- The driven arm of a fork in a walking robot's leg: it takes a servo's torque to a cross plate.
- Datum: the servo's axis, with z = 0 on the arm's face toward the servo; x toward the cross plate; mm.
- Servo horn: disc 20.4 across, lying at z 3 on the outer side; hub 8 across, reaching down to z 0; two M2 × 6 screws at x ±7.5, coming from outside.
- Cross plate: 4 thick, centred at x 19, square to the arm. Its notch is 10 wide with the floor at z 0, and an M2 nut lies under the middle of it.
- Torque: 0.44 N·m either way when the servo stalls; also 13 N along x at the axis.
- Indoor use, up to 55 °C in storage.
- 600 a year.

The hub is 3 mm long, so the arm is a 3 mm plate and the horn's disc lies flat on it. It is a PETG print with the outer face on the bed, which leaves the nut pockets open upward.

The head is 23 mm across. The horn's nuts sit in hexagonal pockets 7.5 mm from the axis, and this leaves about 1.9 mm of plastic outside them.

At the cross plate, a single screw can't hold 0.44 N·m. The arm is 15 mm wide there and notched from both sides to a 9.8 mm neck, so its ears close over the plate's two faces. With about 13 mm between them, they take 0.44 / 0.013 = 34 N each, and half of the 13 N on top. The notch is only 0.1 mm wider than the plate, to keep play out of the leg. Relief holes of 1.6 mm lie mostly toward the neck and spare the ears' roots. The countersunk screw only holds the arm down.

The part in FreeCAD (millimetres):

```python
"""Yoke drive arm. Its face toward the servo, the brief's z = 0, lies at z = 17 here."""

import math

import FreeCAD as App
import Part
from FreeCAD import Vector

COXA = 38
PLATE = 3
WALL = 4
EDGE = 0.5
FIT = 0.2
M2_CLEAR = 2.2
SINK_D = 4
NUT_H = 1.6
POCKET_W = 4.1
ARM_Z = 17
FORK_Z = ARM_Z + PLATE
HORN_PITCH = 15
HUB_D = 8
ARM_W, ARM_HEAD_D, ARM_TAIL, ARM_NECK = 15, 23, 24, 9.8
NOTCH_FIT, EAR_RELIEF_D, EAR_RELIEF_AT = 0.1, 1.6, (1.35, 5.2)  # the ears carry the servo's torque: a snug notch, and reliefs that spare their roots
CROSS_X = COXA / 2
SIDES = (-1, 1)
QUARTERS = [(a, b) for a in SIDES for b in SIDES]


def hexagon(across_flats, x, z):
    """Hexagonal face centred at (x, 0, z), with flats toward -x and +x."""
    r = across_flats / 2 / math.cos(math.radians(30))
    angles = [math.radians(30 + 60 * i) for i in range(6)]
    points = [Vector(x + r * math.cos(a), r * math.sin(a), z) for a in angles]
    return Part.Face(Part.makePolygon(points + points[:1]))


def horn_holes():
    """What a horn's hub, screws and nuts take out of a drive arm."""
    room = [Part.makeCylinder((HUB_D + FIT) / 2, PLATE, Vector(0, 0, ARM_Z))]
    for s in SIDES:
        x = s * HORN_PITCH / 2
        screw = Part.makeCylinder(M2_CLEAR / 2, PLATE, Vector(x, 0, ARM_Z))
        nut = hexagon(POCKET_W, x, ARM_Z).extrude(Vector(0, 0, NUT_H))
        room.append(screw.fuse(nut))
    return room


def yoke_arm(head_d):
    """Blank of a yoke arm, lying on +z of its joint, notched for the cross plate."""
    r, w = head_d / 2, ARM_W / 2
    root_x = math.sqrt(r**2 - w**2)
    head = Part.Arc(Vector(root_x, w, ARM_Z), Vector(-r, 0, ARM_Z), Vector(root_x, -w, ARM_Z)).toShape()
    tail = Part.makePolygon([
        Vector(root_x, -w, ARM_Z),
        Vector(ARM_TAIL - EDGE, -w, ARM_Z),
        Vector(ARM_TAIL, -w + EDGE, ARM_Z),
        Vector(ARM_TAIL, w - EDGE, ARM_Z),
        Vector(ARM_TAIL - EDGE, w, ARM_Z),
        Vector(root_x, w, ARM_Z),
    ])
    arm = Part.Face(Part.Wire([head] + tail.Edges)).extrude(Vector(0, 0, PLATE))
    arm = arm.makeChamfer(EDGE, [e for e in arm.Edges if abs(e.CenterOfMass.z - FORK_Z) < 1e-4])

    notch_w = WALL + NOTCH_FIT
    for s in SIDES:
        y = s * (ARM_NECK + ARM_W) / 2
        arm = arm.cut(Part.makeBox(notch_w, ARM_W, PLATE, Vector(CROSS_X - notch_w / 2, y - ARM_W / 2, ARM_Z)))
    for a, b in QUARTERS:
        at = Vector(CROSS_X + a * EAR_RELIEF_AT[0], b * EAR_RELIEF_AT[1], ARM_Z)
        arm = arm.cut(Part.makeCylinder(EAR_RELIEF_D / 2, PLATE, at))

    sink_h = (SINK_D - M2_CLEAR) / 2  # 90 degree countersink
    hole = Part.makeCylinder(M2_CLEAR / 2, PLATE, Vector(CROSS_X, 0, ARM_Z))
    sink = Part.makeCone(M2_CLEAR / 2, SINK_D / 2, sink_h, Vector(CROSS_X, 0, FORK_Z - sink_h))
    return arm.cut(hole.fuse(sink))


arm = yoke_arm(ARM_HEAD_D).cut(horn_holes()).removeSplitter()

result = arm
Part.show(result)
```
